A wafer load port hides its controls behind a polished sheet cover of about 4 kg, which must hang on the port's front plate and lift off for service. Design the hook that carries it; each port has four, so 1,600 are needed a year. The cover's lip is 1.2 mm thick and lies flat on the plate, and each of its keyholes has a 10.5 mm entry below a 6.4 mm wide slot: the cover is pushed over the hooks, then drops about 9 mm until the slots' upper ends rest on them. The plate is aluminium, 19 mm thick, and nothing may stand out of its rear face, which meets the tool's wall. While the cover is being hung, one hook may take the whole 40 N, at the middle of the lip's thickness. The port stands in a clean room and is wiped with diluted isopropanol.

Each hook has to enter a keyhole, carry up to 40 N and keep the lip close to the plate, so a headed stud does the job. It is turned from 303 stainless steel, which cuts freely and needs no coating that could chip when the cover slides over it.

The 9 mm head passes the 10.5 mm entry with 0.75 mm all round and overlaps the 6.4 mm slot by 1.3 mm on each side. The neck is 6 mm across and 1.4 mm long, which leaves the 1.2 mm lip 0.2 mm of play.

Below the neck's shoulder an M4 thread reaches 16 mm into the plate and ends 3 mm short of its rear face. A 3 mm undercut lets the shoulder seat flat. It is the weakest section: even without the shoulder's support, 40 N × 2.1 mm / 2.65 mm³ = 32 MPa, which is low for this steel. A slot 1.6 mm wide in the head takes a screwdriver.

CAD program (FreeCAD, mm):

```python
"""Hanger stud."""

import FreeCAD as App
import Part
from FreeCAD import Vector

COVER_T = 1.2
HANGER_HEAD = 9
HANGER_NECK = 6

neck, head = COVER_T + 0.2, HANGER_HEAD / 2
corners = [(0, -16), (1.6, -16), (2, -15.6), (2, -1.5), (1.5, -1.5), (1.5, 0), (HANGER_NECK / 2, 0), (HANGER_NECK / 2, neck), (head, neck), (head, neck + 2.5), (head - 0.5, neck + 3), (0, neck + 3)]
profile = Part.Face(Part.makePolygon([Vector(r, 0, z) for r, z in corners + corners[:1]]))
stud = profile.revolve(Vector(0, 0, 0), Vector(0, 0, 1), 360)

slot = Part.makeBox(HANGER_HEAD + 2, 1.6, 2.5, Vector(-head - 1, -0.8, neck + 1.5))

result = stud.cut(slot)
Part.show(result)
```
